By hand alone, an operator must be able to tighten and undo the bolt that holds a vacuum ejector's filter cover. This part is the grip. Datum: the cover's flat polycarbonate front, on the bolt axis; the bolt's hole is 4.9 mm wide there. The stainless bolt has a 4 mm shank and a hexagon head, 6 mm across flats and 2.5 high, whose underside stands 3 mm in front of the datum. The grip must never turn or pull off that head, and it passes the clamping force to the cover. Tightening takes 0.2 N·m, which on an M4 thread gives about 0.2/(0.2 × 0.004) = 250 N. The arm's surface lies 7.75 mm to one side of the axis, and 23 mm is free ahead of the cover. 5 to 50 °C, handled often, 20,000 a year.

Moulding the grip straight over the bolt's head makes a joint that cannot work loose: the hexagon takes the torque, and plastic closes it in from both ends. Acetal is tough enough for that and for daily handling.

Under the head lie 3 mm of plastic. The bolt pulls on them with 250 N over 18.6 mm², about 13 MPa, which acetal bears. The 12.4 mm base spreads the same force over some 100 mm² of the cover, about 2.5 MPa, and leaves 1.5 mm to the arm's surface.

From the base the body tapers to 8.6 mm at its 8 mm length. That still leaves about 1.5 mm of plastic outside the hexagon's corners and 2.5 mm over its top.

Twelve ribs, 1.1 mm wide, give the fingers hold. They stand 0.5 mm out at the tip and fade into the cone near the base, so the knob leaves the mould in a straight pull.

The part in build123d (millimetres):

```python
"""Knob."""

from build123d import *

GROOVE_W = 1.4
GLAND = 0.8
BOLT_D = 4
BOLT_L = 38
BOLT_BORE = 4.3
BOLT_SEAL_X = 6
CLIP_X = 22
BOLT_HEAD_AF, BOLT_HEAD_H, BOLT_NECK, CLIP_D, CLIP_T = 6, 2.5, 3, 3.2, 0.6
KNOB_D, KNOB_TIP_D, KNOB_L, KNOB_RIBS = 12.4, 8.6, 8, 12


def turned(outline):
    """A solid of revolution about z, from (radius, z) corners."""
    with BuildPart() as solid:
        with BuildSketch(Plane.XZ):
            Polygon(*outline, align=None)
        revolve(axis=Axis.Z)
    return solid.part


def groove(r, bore, z, gland=GLAND, width=GROOVE_W):
    """The corners of an O-ring groove at z, on a land of radius r that runs in bore."""
    root, low, high = bore / 2 - gland, z - width / 2, z + width / 2
    return [(r, low), (root, low), (root, high), (r, high)]


def make_tension_bolt():
    r = BOLT_D / 2
    with BuildPart() as bolt:
        add(turned([(0, -BOLT_NECK), (r, -BOLT_NECK), *groove(r, BOLT_BORE, BOLT_SEAL_X), (r, CLIP_X), (CLIP_D / 2, CLIP_X),
                    (CLIP_D / 2, CLIP_X + CLIP_T + 0.1), (r, CLIP_X + CLIP_T + 0.1), (r, BOLT_L), (0, BOLT_L)]))
        with BuildSketch(Plane.XY.offset(-BOLT_NECK)):  # the hexagon takes the knob's torque
            RegularPolygon(BOLT_HEAD_AF / 2, 6, major_radius=False)
        extrude(amount=-BOLT_HEAD_H)
    return bolt.part


base, tip = KNOB_D / 2, KNOB_TIP_D / 2
with BuildPart() as knob:
    add(turned([(0, 0), (base, 0), (base, -1), (tip, -KNOB_L), (0, -KNOB_L)]))
    with BuildSketch(Plane.XZ):  # the ribs run out into the cone without a step
        Polygon((tip - 1, -KNOB_L), (tip + 0.5, -KNOB_L), (base - 0.3, -2.5), (base - 0.3, -1.5), (tip - 1, -1.5), align=None)
    rib = extrude(amount=0.55, both=True, mode=Mode.PRIVATE)
    with PolarLocations(0, KNOB_RIBS, 180 / KNOB_RIBS):
        add(rib)
    add(make_tension_bolt(), mode=Mode.SUBTRACT)

result = knob.part
```
